A lid has to stay at whatever angle it is left, and friction at the two ends of its hinge does the holding. At each end, one part is pressed against the side of a hard anodised aluminium ear, which is rounded to 7 mm radius about the axis and has a 6 mm bore.

A disc spring 12.5 mm across presses from outside with 530 N. The part must resist the ear's turning with about 0.6 N m, dry, for 90,000 openings at up to 100 °C. It must not turn with the ear, or the nut behind the spring would work loose. The pin through it is 5.95 mm across, with a flat 2.2 mm from its axis, and does not turn. With two in each unit, 600 are needed a year.

Phosphor bronze runs dry on hard anodising without seizing, and friction near 0.2 is what the torque needs. Over the ring between the 6 mm bore and the 14 mm rim, the mean radius is 5.3 mm: 530 N × 0.21 × 5.3 mm = 0.59 N m. The pressure is about 4 MPa, but wear still counts. 90,000 openings by 105° and back slide the ring over about 1.7 km; at 10⁻⁵ mm³/(N m), a fair figure for dry bronze, that takes off about 0.07 mm. The spring is squeezed by only 0.18 mm, so over a third of the torque would go. The exact torque is set with the nut, which must be retightened in service.

The outside is 14 mm, the full width of the ear's rounded end, and it carries the whole 12.5 mm spring. At 1.5 mm thick it spreads the spring's load and gives the key some width.

The hole is D-shaped, 0.075 mm larger than the pin all round, so it slides on by hand. The flat takes the torque at its edge, 2 mm from the axis, with about 300 N. The play lets the washer shift and turn about 4.5° either way before it holds. A raised lid that is let go can therefore carry the washer back by up to 9°, with only the spring's rubbing to resist, and may sink that far. If it does, the hole must be cut closer to the pin. Laser cutting makes the D as easily as a round hole; tumbling takes off the burr.

The model, in OpenSCAD:

```openscad
// Friction washer.

$fn = 96;

KNUCKLE_R = 7;
PIN_D = 5.95;
PIN_FLAT = 2.2;
FRICTION_T = 1.5;
FRICTION_PLAY = 0.075;

eps = 0.01;

module pin_hole() {
    r = PIN_D / 2 + FRICTION_PLAY;
    intersection() {
        circle(r);
        translate([-2 * r, -2 * r])
            square([2 * r + PIN_FLAT + FRICTION_PLAY, 4 * r]);
    }
}

module washer() {
    difference() {
        cylinder(r = KNUCKLE_R, h = FRICTION_T);
        translate([0, 0, -eps])
            linear_extrude(FRICTION_T + 2 * eps)
                pin_hole();
    }
}

washer();
```
